Behind the piston of a 12 mm air cylinder, one piece has to hold both a ring magnet and a rubber stop pad. Measure from the piston's flat rear face, going backward.

- A tail on the piston, 3.02 to 3.03 mm in diameter and 2.2 mm long, is all there is to hold on to.
- The magnet is 11.4 mm outside, 7 mm inside and 1.5 mm thick. It is brittle, must not be clamped, and sits next to the piston. Its field must reach a sensor outside the bore.
- The pad has an 8 mm rim, 0.8 mm thick, and a 7.2 mm nose. It is 2 mm high in all and must stand 0.8 mm out at the back.
- Air enters through the bore's wall between 2.5 and 3.5 mm, and needs 0.5 mm of free space there.
- Length: 3.5 mm at most without the pad. With the piston fully back, the bore's end wall is at 4.3 mm, and the pad touches it.
- Stop blows of 0.06 J push it toward the piston.
- 20,000 a year.

Carbon steel would draw the magnet's field away from the sensor. Aluminium 6061-T6 does not, and it turns easily from bar.

The 3 mm H7 bore presses onto the tail with 0.01 to 0.03 mm of interference. Stop blows push the joint together, so the press needs no screw. A 6.9 mm hub, 1.6 mm long, carries the magnet with 0.1 mm of play round and along it. The hub's end meets the piston before the magnet can be squeezed.

The flange is 10.5 mm in diameter and 1.9 mm thick, which leaves 0.75 mm to the bore for the air. Its recess is 1.2 mm deep. The pad's rim snaps through a 7.4 mm lip, 0.4 mm thick, into an 8 mm undercut, and 0.8 mm of the pad stays proud. Total length is 3.5 mm.

The part in CadQuery (millimetres):

```python
"""Adaptor. Its hub carries the magnet and is pressed on the piston's tail; its flange holds the stop pad.

z = 0 is the flange's rear end, where the pad stands out; the piston's rear face is at z = 3.5, and backward is -z.
"""

import cadquery as cq

EDGE = 0.2
LEAD_IN = 0.3
TAIL_D = 3
MAGNET_BORE = 7
MAGNET_T = 1.5
ADAPTOR_D, ADAPTOR_FLANGE = 10.5, 1.9
MAGNET_PLAY = 0.1  # round the hub and along it: the adaptor is pressed home without loading the magnet
ADAPTOR_HUB, ADAPTOR_HUB_L = MAGNET_BORE - MAGNET_PLAY, MAGNET_T + MAGNET_PLAY
PAD_D, PAD_T, PAD_RIM = 8, 2, 0.8
PAD_PROUD = 0.8
PAD_LIP_D = 7.4
PAD_RECESS = PAD_T - PAD_PROUD

adaptor = (
    cq.Workplane("XY")
    .circle(ADAPTOR_D / 2)
    .extrude(ADAPTOR_FLANGE)
    .faces("<Z")
    .edges()
    .chamfer(EDGE)
    .faces(">Z")
    .workplane()
    .circle(ADAPTOR_HUB / 2)
    .extrude(ADAPTOR_HUB_L)
    .faces(">Z")
    .workplane()
    .hole(TAIL_D)
    .faces(">Z")
    .edges()
    .chamfer(LEAD_IN)
)

# Recess, undercut behind a lip
recess = (
    cq.Workplane("XY")
    .circle(PAD_LIP_D / 2)
    .extrude(PAD_RECESS)
    .union(
        cq.Workplane("XY", origin=(0, 0, PAD_RECESS - PAD_RIM))
        .circle(PAD_D / 2)
        .extrude(PAD_RIM)
    )
)

result = adaptor.cut(recess)
```
